- Carries 28.6 N m of holding torque from a brake disc to a motor shaft, and spaces a bearing from the shaft's shoulder.
- Datum: that shoulder; distances run rearward.
- Shaft: 30.01 mm seat, with an 8 × 7 × 20 round-ended key centred at 13.5 mm and standing 3 mm proud.
- Bearing: 62 mm outside, front face at 29 mm. Only its inner ring, up to 40 mm across, may be touched.
- Disc: 2 mm thick, normally at 7.25 to 9.25 mm. It has to slide freely along the hub, and is fitted last, from the rear, over the mounted bearing.
- A ring that doesn't turn, with a 72 mm bore, surrounds the hub from 10.75 to 15.75 mm.
- Up to 3000 rpm, dry, about 120 °C.
- 6,000 a year.

Because the disc comes over a 62 mm bearing, the drive has to lie outside that diameter, yet inside the 72 mm ring. An involute spline of module 2 with 33 teeth fits: 70 mm over the tips, pitch circle 66 mm. Holding torque is then only 867 N at the teeth.

The hub is turned from C45, hobbed, and broached for the key. The spline is 12 mm long, and a 2 mm chamfer at its rear end leads the disc into mesh. Behind it the neck drops to 46 mm, below the 61 mm tooth roots, so the hob runs out freely. A 40 mm nose meets the bearing's inner ring and nothing else. Overall length is 29 mm, the distance from shoulder to bearing.

On the key's 12 mm of straight flank, 1,907 N gives 53 MPa, which C45 takes unhardened. The bore is 30.04 mm, so the hub slides on by hand.

The part in build123d (millimetres):

```python
"""Brake hub. Its origin lies on the shaft's shoulder; z runs forward, so the brief's rearward distances are negative here.

Names that end in _Z are stations along the shaft from the motor's mounting face, also negative rearward.
"""

import math
from build123d import *

PLAY = 0.04  # the hub's bore over the nominal 30 mm; on the shaft's 30.01 mm seat 0.03 is left
LEAD_IN = 0.5
ROOT = 0.5  # radius at turned shoulders
KEY_PLAY = 0.02
REAR_BEARING, REAR_BEARING_Z = (30, 62, 16), -153  # 6206
HUB_KEY = dict(b=8, h=7, l=20, t1=4, t2=3.3)
SPLINE_MODULE, SPLINE_TEETH, SPLINE_L, SPLINE_BACKLASH, SPLINE_LEAD = 2, 33, 12, 0.1, 2  # the rear bearing passes through the disc's teeth
HUB_Z, HUB_NECK_D, HUB_NOSE_D, HUB_NOSE_L = -108, 46, 40, 1.5
HUB_L = HUB_Z - REAR_BEARING_Z - REAR_BEARING[2]


def polar(radius, angle):
    return radius * math.cos(math.radians(angle)), radius * math.sin(math.radians(angle))


def outline(points, plane=Plane.XY):
    """A face through points (x, y), or (x, y, corner radius)."""
    with BuildSketch(plane) as face:
        with BuildLine():
            Polyline(*[p[:2] for p in points], close=True)
        make_face()
        for radius in sorted({p[2] for p in points if len(p) == 3}):
            spots = [p[:2] for p in points if p[2:] == (radius,)]
            fillet([v for v in face.vertices() if any(math.dist((v.X, v.Y), spot) < 1e-4 for spot in spots)], radius)
    return face.sketch


def half_section(points):
    """A face through points (radius, z), to be revolved about z."""
    return outline(points, Plane.XZ)


def keyed_bore(d, key, stock=0.0):
    with BuildSketch() as bore:
        Circle(d / 2 - stock)
        Rectangle(key["b"] + KEY_PLAY, d / 2 + key["t2"], align=(Align.CENTER, Align.MIN))
    return bore.sketch


def spline_outline(tip, root, thicker):
    """Involute teeth of 20 degrees between two radii; thicker is added to a tooth on the pitch circle."""
    pitch = SPLINE_MODULE * SPLINE_TEETH / 2
    base = pitch * math.cos(math.radians(20))

    def half_angle(radius):
        pressure = math.acos(min(base / radius, 1))
        return math.degrees((math.pi * SPLINE_MODULE / 2 + thicker) / (2 * pitch) + math.tan(math.radians(20)) - math.radians(20) - math.tan(pressure) + pressure)

    foot = max(base, root)
    with BuildSketch() as teeth:
        with BuildLine():
            for k in range(SPLINE_TEETH):
                middle, step = k * 360 / SPLINE_TEETH, 360 / SPLINE_TEETH
                for way in (-1, 1):
                    ThreePointArc(*[polar(r, middle + way * half_angle(r)) for r in (foot, (foot + tip) / 2, tip)])
                    if root < foot:
                        Line(polar(foot, middle + way * half_angle(foot)), polar(root, middle + way * (half_angle(foot) + 0.5)))
                start = half_angle(foot) + 0.5 * (root < foot)
                ThreePointArc(polar(tip, middle - half_angle(tip)), polar(tip, middle), polar(tip, middle + half_angle(tip)))
                ThreePointArc(polar(root, middle + start), polar(root, middle + step / 2), polar(root, middle + step - start))
        make_face()
    return teeth.sketch


SPLINE_R, HUB_BORE = SPLINE_MODULE * SPLINE_TEETH / 2, REAR_BEARING[0] + PLAY
HUB_OUTSIDE = [(HUB_BORE / 2 - 2, -HUB_L), (HUB_NOSE_D / 2, -HUB_L), (HUB_NOSE_D / 2, HUB_NOSE_L - HUB_L, ROOT), (HUB_NECK_D / 2, HUB_NOSE_L - HUB_L), (HUB_NECK_D / 2, -SPLINE_L, ROOT),
               (SPLINE_R + SPLINE_MODULE - SPLINE_LEAD, -SPLINE_L), (SPLINE_R + SPLINE_MODULE, SPLINE_LEAD - SPLINE_L), (SPLINE_R + SPLINE_MODULE, 0)]

with BuildPart() as hub:
    revolve(half_section([(0, -HUB_L), *HUB_OUTSIDE[1:], (0, 0)]), Axis.Z)
    extrude(spline_outline(SPLINE_R + SPLINE_MODULE + 0.1, SPLINE_R - 1.25 * SPLINE_MODULE, -SPLINE_BACKLASH), HUB_L, (0, 0, -1), mode=Mode.INTERSECT)
    extrude(keyed_bore(HUB_BORE, HUB_KEY), HUB_L, (0, 0, -1), mode=Mode.SUBTRACT)
    revolve(half_section([(0, 0), (HUB_BORE / 2 + LEAD_IN, 0), (HUB_BORE / 2, -LEAD_IN), (0, -LEAD_IN)]), Axis.Z, mode=Mode.SUBTRACT)

result = hub.part
```
